The rotor of a 200-step, two-phase motor has four magnetic cores, each 10.5 mm long, and this is the sheet that builds them, 20 to a core; a separate end sheet, with holes right through for the last pegs, is the 21st and leaves the core's face flat. They sit on an 18 mm shaft with a keyway 4 mm wide whose floor is 8 mm from the axis, inside a 36 mm toothed stator bore, and the two cores of south polarity must stand half a tooth away from the two of north, although all share that one keyway. Sheets must stay together in handling, the air gap must not exceed 0.1 mm, an automatic gripper must be able to tell which way up a core lies, and 400,000 sheets are needed a year.

Two phases make four full steps per tooth, so 200 steps need 50 teeth. At 400,000 sheets a year a progressive die is the obvious tool, working in 0.5 mm M400-50A.

The key stands 1.8° from the middle of a tooth, a quarter of the 7.2° pitch. A core laid upside down therefore stands half a tooth on, and one sheet serves both polarities. A 2 mm witness hole, 20° from the key, shows which way up it lies.

Four half-sheared pegs at 13 mm radius, 1.51 mm across and 0.25 mm high, press into 1.5 mm pits in the next sheet and hold the pack together.

The outside is 35.84 mm, which leaves an 0.08 mm air gap. That is the size once the cores are bonded to the shaft and their teeth ground true to its journals. A core stamped to 35.84 mm could sit 0.02 mm off centre in its adhesive, and the gap would reach 0.1 mm before any tolerance of die or shaft. The die must therefore blank the sheet at 36.04 mm, which leaves 0.1 mm a side to grind. Round gaps, 1.35 mm across, separate the teeth and leave them about 0.9 mm wide at the rim. The bore is 18.04 mm for a film of adhesive, and the key is 3.95 mm wide, 0.1 mm clear of the keyway's floor.

The model, in FreeCAD:

```python
"""Rotor lamination."""

import math
import FreeCAD as App
import Part
from FreeCAD import Vector

SHEET = 0.5
PEG_D = 1.5
PEG_H = 0.25
PEG_PRESS = 0.01
BORE = 36
GAP_SINK = 0.1
AIR_GAP = 0.08
ROTOR_D = BORE - 2 * AIR_GAP
ROTOR_TEETH, ROTOR_GAP_D = 50, 1.35
ROTOR_PEGS, ROTOR_PEG_R = 4, 13
WITNESS_D, WITNESS_ANGLE = 2, 20
SHAFT_D = 18
BOND_GAP = 0.04
KEY_W = 4
KEY_FLOOR = 8
KEY_PLAY = 0.05


def polar(radius, degrees):
    return Vector(radius * math.cos(math.radians(degrees)), radius * math.sin(math.radians(degrees)), 0)


def toothed_rim(outside=ROTOR_D):
    disc = Part.makeCylinder(outside / 2, SHEET)
    gaps = [
        Part.makeCylinder(ROTOR_GAP_D / 2, SHEET, polar(ROTOR_D / 2 - GAP_SINK, (90 + k * 360) / ROTOR_TEETH))
        for k in range(ROTOR_TEETH)
    ]
    return disc.cut(gaps)


def rotor_outline():
    """The key, on +x, stands a quarter tooth off, so a core laid upside down is half a tooth on."""
    outline = toothed_rim()
    outline = outline.cut(Part.makeCylinder((SHAFT_D + BOND_GAP) / 2, SHEET))
    key_width = KEY_W - KEY_PLAY
    key = Part.makeBox(KEY_W, key_width, SHEET, Vector(KEY_FLOOR + 2 * KEY_PLAY, -key_width / 2, 0))
    outline = outline.fuse(key).removeSplitter()
    return outline.cut(Part.makeCylinder(WITNESS_D / 2, SHEET, polar(ROTOR_PEG_R, WITNESS_ANGLE)))


def rotor_pegs():
    return [polar(ROTOR_PEG_R, (k + 0.5) * 360 / ROTOR_PEGS) for k in range(ROTOR_PEGS)]


outline = rotor_outline()
pegs = rotor_pegs()
end = False

sheet = outline.cut([Part.makeCylinder(PEG_D / 2, SHEET if end else PEG_H, p) for p in pegs])
if not end:
    sheet = sheet.fuse(
        [Part.makeCylinder((PEG_D + PEG_PRESS) / 2, PEG_H, p + Vector(0, 0, SHEET)) for p in pegs]
    ).removeSplitter()

result = sheet
Part.show(result)
```
